At the elbow of each joystick leg, a short tab links the lower arm to the upper one. Its lower half is a sandwich: two identical skins with the elbow's hinge film between them. You are designing that skin.

Datum: the elbow's hinge line, x away from the arm.

- The film is 11.1 mm wide and needs 1.2 mm of free length, centred on the line.
- The upper half of the tab, 13.7 mm wide, is bonded over it through a spacer. Two 1.95 mm pins at x = 2.2, 4.3 mm either side of the middle, line the halves up.
- Folded, the tab lies in a channel 16 mm wide whose end wall is at x = 4.5.

Each leg passes up to 0.5 N, and the two hinges of the tab lie 0.75 mm apart in height. The whole tab, both halves and the spacer, has little over a millimetre of thickness. Plan for 600 a year.

Thickness is scarce, and the load is only 0.5 N on a 0.75 mm lever, or 0.4 N mm. A 0.2 mm skin of phenolic laminate is enough, since two of them are bonded round the film and then to the upper half.

The skin starts at x = 0.6, which leaves half of the film's free length on this side. It ends at 3.9 mm, 0.6 mm short of the channel's wall. Its width of 13.7 mm matches the upper half, so the bond covers the full face, and it overlaps the film on both sides.

Two 2 mm holes take the pins with 0.05 mm of play. In this short plate they leave 0.6 mm of material toward the hinge and 0.7 mm toward the free edge. The skin is laser-cut; its straight inner edge is what the film bends over, so the cut sets the hinge's place.

The model, in build123d:

```python
"""Lower tab skin."""

from build123d import *

SKIN = 0.2
CORE = 0.075  # between the skins: the film, with sheet adhesive on each side
BOND = 0.025  # under a laminate; on the other sheets the dry adhesive is cut with them and counts with their thickness
BACK_T = 0.6
BAR_PITCH = 15
ELBOW_GAP = 1.2
TAB_L = 3.9
STRIP_W = BAR_PITCH - CORE - 2 * (BACK_T + BOND)
PIN_PITCH = 8.6
TAB_PIN_D = 2
TAB_PIN_AT = 2.2
ALONG = (Align.MIN, Align.CENTER)
TAB_HOLES = [(TAB_PIN_AT, side * PIN_PITCH / 2, TAB_PIN_D) for side in (1, -1)]
start = ELBOW_GAP / 2
end = TAB_L
width = STRIP_W
thickness = SKIN
holes = TAB_HOLES

with BuildPart() as sheet:
    with BuildSketch():
        with Locations((start, 0)):
            Rectangle(end - start, width, align=ALONG)
        for x, y, diameter in holes:
            with Locations((x, y)):
                Circle(diameter / 2, mode=Mode.SUBTRACT)
    extrude(amount=thickness)

result = sheet.part
```
